- Supports the upper of two cargo bays in a delivery robot: 10 kg of goods in a plastic liner.
- Datum: floor midway between the drive wheels; x right, y rearward, z up.
- The liner rests on it at z 614, between y −172 and 205.
- Frame members stand at x ±173, with M4 fastenings at z 602 and y −137, −76 and 150. Along the front edge of each, a round screw channel reaches in to x ±168 between y −155 and −145, over the full height.
- The front frame is screwed on at x ±80, z 602, with M3 screws. Its wall bears on the part at y −190.
- A loudspeaker sits at the rear, facing backward, with its mounting face at y 221 and M3 screws at x ±40, z 570.
- The lower bay's liner ends at z 530.
- Dry, but a drink may run down from above.
- The shop has a laser and a press brake, and no dies. 2,000 are needed a year.

All four neighbours are reached from one sheet with four flanges bent down, so no separate brackets are needed. I use 1.5 mm steel, laser-cut, bent and zinc-plated against spills.

Taken as a strip that spans 346 mm between the side flanges, 309 mm long, it carries 100 x 346 / 8 = 4,300 N mm. That gives 37 N/mm² and a sag of about 3 mm. The lower liner lies more than 80 mm beneath, so the shelf does not touch it, and the front flange stiffens the edge under the upper liner's mouth.

The side flanges are 22 mm high and have three clearance holes each. They also tie left and right frame members together halfway up.

The front flange, 280 mm wide, stands at y −190 and takes the front frame. The rear one is 96 mm wide and hangs down 66 mm, far enough to hold the speaker. In both the M3 holes are tapped in the sheet, so nobody has to hold a nut behind them.

The part in CadQuery (millimetres):

```python
"""Shelf."""

import cadquery as cq

SHELF_T = 1.5
SHELF_TOP = 614
INNER_X = 173
PLATE_REAR = 165
UPRIGHT_Y = 150
LINER_REAR = 205
LIP_Y = -190
SPEAKER_Y = 221
SPEAKER_Z = 570
SPEAKER_EARS = 80
SIDES = (1, -1)
CLEAR = {4: 4.5}  # clearance holes


def folded(plane, root, face, bottom, t):
    """The section of sheet t thick that runs from root out to face and bends down to bottom."""
    s = 1 if face > root else -1
    return (
        plane.moveTo(root, SHELF_TOP)
        .lineTo(face - s * 2 * t, SHELF_TOP)
        .tangentArcPoint((s * 2 * t, -2 * t))
        .lineTo(face, bottom)
        .lineTo(face - s * t, bottom)
        .lineTo(face - s * t, SHELF_TOP - 2 * t)
        .tangentArcPoint((-s * t, t))
        .lineTo(root, SHELF_TOP - t)
        .close()
    )


SHELF_SCREW_Z = SHELF_TOP - 12
SHELF_SCREWS = [(y, SHELF_SCREW_Z) for y in (-137, -76, UPRIGHT_Y)]
FASCIA_SCREWS = [(s * 80, SHELF_SCREW_Z) for s in SIDES]
SPEAKER_SCREWS = [(s * SPEAKER_EARS / 2, SPEAKER_Z) for s in SIDES]
FLANGE_H = 22
SHELF_FLANGE_FRONT = -144
SHELF_LIP_W = 280
LIP_ROOT = LIP_Y + 8

flat, drop = INNER_X - 10, SHELF_TOP - FLANGE_H

shelf = (
    cq.Workplane("XY", origin=(0, (LIP_ROOT + LINER_REAR) / 2, SHELF_TOP - SHELF_T))
    .rect(2 * flat, LINER_REAR - LIP_ROOT)
    .extrude(SHELF_T)
    .edges("|Z")
    .fillet(4)
)
for s in SIDES:
    plane = cq.Workplane("XZ", origin=(0, PLATE_REAR, 0))
    shelf = shelf.union(folded(plane, s * flat, s * INNER_X, drop, SHELF_T).extrude(PLATE_REAR - SHELF_FLANGE_FRONT))

front_lip = folded(cq.Workplane("YZ"), LIP_ROOT, LIP_Y, drop, SHELF_T).extrude(SHELF_LIP_W / 2, both=True)
speaker_tab = folded(cq.Workplane("YZ"), LINER_REAR, SPEAKER_Y, SPEAKER_Z - FLANGE_H, SHELF_T).extrude(
    SPEAKER_EARS / 2 + 8, both=True
)
shelf = shelf.union(front_lip).union(speaker_tab)

shelf_holes = cq.Workplane("YZ").pushPoints(SHELF_SCREWS).circle(CLEAR[4] / 2).extrude(INNER_X + 1, both=True)
fascia_holes = cq.Workplane("XZ", origin=(0, LIP_Y, 0)).pushPoints(FASCIA_SCREWS).circle(3 / 2).extrude(-SHELF_T)
speaker_holes = cq.Workplane("XZ", origin=(0, SPEAKER_Y, 0)).pushPoints(SPEAKER_SCREWS).circle(3 / 2).extrude(SHELF_T)

result = shelf.cut(shelf_holes).cut(fascia_holes).cut(speaker_holes)
```
